The tilt motor of our turntable sticks out of its aluminium pedestal and is covered by a drum. At rated torque it makes 130 W, which has to get into the pedestal. This part takes the heat there and also carries the drum. One per machine, 40 a year.

All distances run outward from the pedestal's outer face. The stator is 179.85 mm in diameter and reaches from −10 to 54 mm; its iron stack, where the heat arises, ends at 48 mm. The face has six M4 threads on a 190 mm circle.

The drum has a 202 mm bore, 60 mm deep, and its rim meets the pedestal. Eight radial M3 screws hold it, 6 mm from the face. It must keep damp out, and come off by hand for service. Ambient is −40 to +60 °C.

Heat decides the material and length. A 6061-T6 sleeve with a 10 mm wall has 5,970 mm² of section. Over a mean path of 25 mm, 130 W drops only 130 × 0.025 / (167 × 0.00597) = 3 K. At 50 mm long it covers the iron stack to its end. It is bedded on stator and pedestal with thermal gap filler, so no air film blocks the path.

It is turned all over, then drilled. Six 4.5 mm holes run its full length on the 190 mm circle, in the middle of the wall.

Only the first 16 mm fit the drum, at 201.8 mm. Beyond that the outside tapers to 200 mm, so the drum starts easily and slides on without scraping. A groove 1.6 mm deep holds a 2 mm O-ring, squeezed by 15%. It lies farther from the pedestal than the drum screws, so their threads, which are blind anyway, are outside the sealed space.

CAD program (build123d, mm):

```python
"""Motor jacket. Seats the right drum, and leads the heat of the whole stack into the pedestal. It is bedded on both with thermal gap filler:
at rated torque (130 W) the winding rises about 50 K."""

import math
from functools import cache
from build123d import *

PITCH = {3: 0.5, 4: 0.7, 5: 0.8, 6: 1, 8: 1.25, 10: 1.5, 12: 1.75, 16: 2}  # ISO 261 coarse
THREAD_DEPTH = {3: 8, 4: 11, 5: 14, 6: 14, 8: 16, 10: 24, 12: 21, 16: 30}
CLEARANCE = {3: 3.4, 4: 4.5, 5: 5.5, 6: 6.6, 10: 11}  # ISO 273 medium
COUNTERBORE = {3: 6.5, 5: 10, 6: 11}
DRILL_POINT = 118
EDGE, LEAD_IN = 0.5, 1  # chamfers
DRUM_D = 208
DRUM_SCREW_AT = 6
DRUM_SCREWS = 8
DRUM_WALL = 3
SEAT_L = 16
SEAT_PCD = 190
SEAT_PLAY = 0.2
SEAT_RING_AT = 9.5
SEAT_THREAD = 6
DRUM_BORE = DRUM_D - 2 * DRUM_WALL
JACKET_L, JACKET_D = 50, 200
DRUM_GLAND = 1.7
CORD_GROOVE = 2.65
PITCH_MOTOR = dict(outside=180, gap=140, bore=112, length=64, stack=52, stator_pcd=170, rotor_pcd=123, screw=5)
DOWN = (Align.CENTER, Align.CENTER, Align.MAX)
FLIP = Rot(180, 0, 0)


def polar(radius, angle):
    return radius * math.cos(math.radians(angle)), radius * math.sin(math.radians(angle))


def bolt_circle(pcd, count, z=0, start=0, under=False):
    """Places on a pitch circle, looking up from a face at z, or down from it."""
    return [Pos(*polar(pcd / 2, start + 360 * k / count), z) * (FLIP if under else Pos()) for k in range(count)]


def radial(radius, angle, z):
    """A place on a round face, looking outward."""
    return Rot(0, 0, angle) * Pos(radius, 0, z) * Rot(0, 90, 0)


def half_section(*points):
    """The half section of a turned piece, from its corners: (diameter, z) or (diameter, z, chamfer)."""
    with BuildSketch(Plane.XZ) as section:
        with BuildLine():
            Polyline(*[(p[0] / 2, p[1]) for p in points], close=True)
        make_face()
        for d, z, size in (p for p in points if len(p) == 3):
            chamfer(section.vertices().sort_by_distance((d / 2, z, 0))[0], size)
    return section.sketch


def groove(d, depth, z, width):
    """Four corners of a groove in a round face, in rising z; a negative depth makes it smaller."""
    return [(d, z), (d + 2 * depth, z), (d + 2 * depth, z + width), (d, z + width)]


def plain_holes(places, d, depth):
    with Locations(*places):
        Cylinder(d / 2, depth, align=DOWN, mode=Mode.SUBTRACT)


def blind_holes(places, d, depth, drill, drilled):
    """A tapped or reamed hole, and the drilled hole that runs on under it to the drill's point."""
    point = drill / 2 / math.tan(math.radians(DRILL_POINT / 2))
    with Locations(*places):
        add(hole_form((0, 0), (d, 0), (d, -depth), (drill, -depth), (drill, -drilled), (0, -drilled - point)), mode=Mode.SUBTRACT)


@cache
def hole_form(*points):
    with BuildPart() as form:
        revolve(half_section(*points), Axis.Z)
    return form.part


def tapped_holes(places, d, pitch=None, depth=None):
    pitch, depth = pitch or PITCH[d], depth or THREAD_DEPTH[d]
    blind_holes(places, d, depth, d - pitch, depth + 3 * pitch)


def screw_holes(places, d, depth, sink=0):
    """Clearance holes; with sink, counterbored so deep."""
    plain_holes(places, CLEARANCE[d], depth)
    if sink:
        plain_holes(places, COUNTERBORE[d], sink)


def drum_screws(radius):
    return [radial(radius, 360 * (k + 0.5) / DRUM_SCREWS, DRUM_SCREW_AT) for k in range(DRUM_SCREWS)]


def seat_outside():
    """The corners of what a drum slides onto. The drum's screws end in blind holes, on the outer side of the greased O-ring."""
    outside = DRUM_BORE - SEAT_PLAY
    return (outside, 0, EDGE), *groove(outside, SEAT_PLAY / 2 - DRUM_GLAND, SEAT_RING_AT, CORD_GROOVE), (outside, SEAT_L, LEAD_IN)


def seat_holes(length):
    screw_holes(bolt_circle(SEAT_PCD, 6, length), 4, length)
    tapped_holes(drum_screws((DRUM_BORE - SEAT_PLAY) / 2), 3, depth=SEAT_THREAD)


bore, outside = PITCH_MOTOR["outside"], DRUM_BORE - SEAT_PLAY
with BuildPart() as jacket:
    revolve(half_section((bore, 0, LEAD_IN), *seat_outside()[:-1], (outside, SEAT_L), (JACKET_D, SEAT_L + 2), (JACKET_D, JACKET_L, EDGE), (bore, JACKET_L, EDGE)), Axis.Z)
    seat_holes(JACKET_L)

result = jacket.part
```
